A prosthetic knee's main circuit board needs a back plate that holds it upright in the frame and forms one half of its case. Take the middle of the board's lower edge, on its mounting face, as datum. The board is 26 x 120 mm, with screw holes for M2 on its centre line at 11.5, 59 and 108.5 mm. At the top, a yoke offers a flat 1.3 mm behind the mounting face and facing the same way, with M2.5 threads 134 mm up and 7 mm to each side. At the foot, a notch in the frame, 3.3 mm wide and with its middle about 1.9 mm behind the mounting face, takes a rubber channel made for 1.2 mm sheet and 8 mm long, reaching about 10 mm below the board. The frame's wall leaves about 4 mm behind the lower corners. Walking shakes it all day. Make 1,500 yearly.

What matters is to hold a long thin board at both ends without straining it. The carrier is a 1.2 mm plate moulded in PC-ABS, which insulates the solder side and takes heat-set inserts.

The plate lies 1.3 mm behind the board. A 1.2 mm rib round the edge supports the board and closes the gap, and three 5.4 mm bosses stand at the screws. Boss and plate together are 2.5 mm deep, which is just the length of an M2 insert.

The plate is 1.3 mm larger than the board all round, and this margin is the seat for the other half of the case. At the top a 22 mm wide flange runs up to 140 mm and takes two screws into the yoke. At the foot an 8 mm tongue slides into the rubber channel. Only the top is fixed hard, so small errors in the frame don't bend the board.

CAD program (FreeCAD, mm):

```python
"""Board carrier, laid flat: y runs up the board from the middle of its lower edge, and the board's mounting face is at z = 0, over the plate."""

import FreeCAD as App
import Part
from FreeCAD import Vector

BOARD_W = 26
BOARD_L = 120
BOARD_CORNER = 2
BOARD_HOLES = (11.5, 59, 108.5)
CARRIER_T, CARRIER_GAP, CARRIER_RIB, CARRIER_BOSS = 1.2, 1.3, 1.2, 5.4
CASE_WALL = 1.1
CASE_PLAY = 0.2
BOARD_INSERT = (3, 2.5)
CARRIER_HEAD, CARRIER_SCREW = (22, 140), (7, 134)       # width and end of its flange; its screws
CARRIER_FOOT = (8, 9.3)
SIDES = (-1, 1)


def rounded_box(width, length, height, corner, y, z):
    """Box centred on x = 0 that starts at y and z, with its upright edges rounded."""
    box = Part.makeBox(width, length, height, Vector(-width / 2, y, z))
    return box.makeFillet(corner, [e for e in box.Edges if e.BoundBox.ZLength > height / 2])


def board_outline(grow, z, height):
    return rounded_box(BOARD_W + 2 * grow, BOARD_L + 2 * grow, height, BOARD_CORNER + grow, -grow, z)


width, end = CARRIER_HEAD
bottom = -CARRIER_GAP - CARRIER_T

plate = board_outline(CASE_PLAY + CASE_WALL, bottom, CARRIER_T)
head = rounded_box(width, end / 2, CARRIER_T, 3, end / 2, bottom)
foot = rounded_box(CARRIER_FOOT[0], 2 * CARRIER_FOOT[1], CARRIER_T, 1, -CARRIER_FOOT[1], bottom)
plate = plate.multiFuse([head, foot]).removeSplitter()

rib = board_outline(0, -CARRIER_GAP, CARRIER_GAP).cut(
    board_outline(-CARRIER_RIB, -CARRIER_GAP, CARRIER_GAP))
bosses = [Part.makeCone(CARRIER_BOSS / 2 + 0.1, CARRIER_BOSS / 2, CARRIER_GAP, Vector(0, y, -CARRIER_GAP))
          for y in BOARD_HOLES]
carrier = plate.multiFuse([rib] + bosses).removeSplitter()

holes = [Part.makeCylinder(1.4, CARRIER_T + 2, Vector(side * CARRIER_SCREW[0], CARRIER_SCREW[1], bottom - 1))
         for side in SIDES]
holes += [Part.makeCylinder(BOARD_INSERT[0] / 2, CARRIER_T + CARRIER_GAP + 2, Vector(0, y, bottom - 1))
          for y in BOARD_HOLES]
carrier = carrier.cut(holes).removeSplitter()

result = carrier
Part.show(result)
```
